This plate is the top floor of a small robot car and carries its electronics and a turning sensor head. Measure from the car's centre, x forward, y left, in mm.

Four M3 posts hold it from below at (45, ±35) and (-27, ±47). On top stand M3 posts for the controller at (-42.5, 19), (-37.4, -33), (-9.4, -33) and (5.8, 18.4), and for the head at (20.5, ±13.75) and (51.5, ±13.75). An infrared board lies flat on it, with M3 screws at (34.5, 31.5) and (34.5, 45.5); its solder joints form rows along y, 6 long, centred at (28.5, 38.5) and (14.5, 38.5).

Leads come up near (-3, ±46) and (20, 0). An upright board's tab, 7.2 x 1.6, enters from below at (46.8, 0) as the plate is lowered. Pressing plugs home puts 30 N on the plate. Car width: 120 at most. We need 10,000 a year and have no tools for parts over 90 mm.

A 120 mm disc takes every hole, the outermost being the infrared board's screw at 57 mm from the centre. Routed FR4, 1.6 mm thick, needs no tool at this size.

For strength I treat the plate as a beam over the 72 mm between front and rear posts. 30 N in the middle gives 540 N mm. The section through the central slot and the two head post holes beside it is 90 mm wide, so 90 x 1.6²/6 = 38 mm³ and the stress is 14 MPa, which is low for FR4.

Leads get round-ended slots: 20 x 7 at each side and 16 x 8 in the middle. Two slots of 9 x 2.8 clear the infrared board's joints, so that it lies flat. The tab's slot is 2.4 wide and 9.6 long, much looser than the tab, because it must be found blind while the deck comes down with leads threaded through it.

There are also two spare M3 holes and a narrow slot at the rear.

The model, in CadQuery:

```python
"""Upper deck."""

import cadquery as cq

SIDES = (1, -1)  # left, right
M3_HOLE = 3.2
DECK_D, BOARD = 120, 1.6
LONG_POSTS = [(x, s * y) for x, y in ((45, 35), (-27, 47)) for s in SIDES]
SIDE_SLOT_X, SIDE_SLOT_Y, SIDE_SLOT = -3, 46, (20, 7)
MID_SLOT_X, MID_SLOT = 20, (16, 8)
REAR_SLOT_X, REAR_SLOT = -53, (10, 3.2)
SPARE_HOLES = [(27.5, s * 14.5) for s in SIDES]
LEAD_RELIEF_SLOT = (9, 2.8)
PAN_X = 40
BASE_AHEAD = -4
BASE_HOLES = (31, 27.5)
HEAD_POSTS = [(PAN_X + BASE_AHEAD + a * BASE_HOLES[0] / 2, b * BASE_HOLES[1] / 2) for a in SIDES for b in SIDES]
UNO_AT = (-45, 33)  # the corner by the power jack
UNO_HOLES = [(13.97, 2.54), (66.04, 7.62), (66.04, 35.56), (14.6, 50.8)]  # Arduino UNO; the last is 0.6 off to clear the screw's head
DISPLAY_X, DISPLAY_TAB = 46, (7.2, 1.5)
TAB_TOP_SLOT = 2.4
INFRARED_AT = (37.5, 38.5)
INFRARED_HOLES = (3, 25.5)
INFRARED_HOLE_PITCH = 14
INFRARED_SEATS = [(9, 0), (23, 0)]  # the receiver and its socket

# The controller is turned by -90 degrees, the infrared board by 180
UNO_POSTS = [(UNO_AT[0] + y, UNO_AT[1] - x) for x, y in UNO_HOLES]
INFRARED_SCREWS = [(INFRARED_AT[0] - INFRARED_HOLES[0], INFRARED_AT[1] - s * INFRARED_HOLE_PITCH / 2) for s in SIDES]
INFRARED_LEADS = [(INFRARED_AT[0] - x, INFRARED_AT[1] - y) for x, y in INFRARED_SEATS]

# The disc and the screws' holes
board = (
    cq.Workplane("XY")
    .circle(DECK_D / 2)
    .extrude(BOARD)
    .pushPoints(LONG_POSTS + HEAD_POSTS + UNO_POSTS + INFRARED_SCREWS + SPARE_HOLES)
    .circle(M3_HOLE / 2)
    .cutBlind(BOARD)
)

# Slots for the cables, the infrared board's leads and the display's tab
board = (
    board
    .pushPoints([(SIDE_SLOT_X, s * SIDE_SLOT_Y) for s in SIDES])
    .slot2D(*SIDE_SLOT)
    .cutBlind(BOARD)
    .pushPoints([(MID_SLOT_X, 0)])
    .slot2D(*MID_SLOT, angle=90)
    .cutBlind(BOARD)
    .pushPoints([(REAR_SLOT_X, 0)])
    .slot2D(*REAR_SLOT, angle=90)
    .cutBlind(BOARD)
    .pushPoints(INFRARED_LEADS)
    .slot2D(*LEAD_RELIEF_SLOT, angle=90)
    .cutBlind(BOARD)
    .pushPoints([(DISPLAY_X + BOARD / 2, 0)])
    .slot2D(DISPLAY_TAB[0] + TAB_TOP_SLOT, TAB_TOP_SLOT, angle=90)
    .cutBlind(BOARD)
)

result = board
```
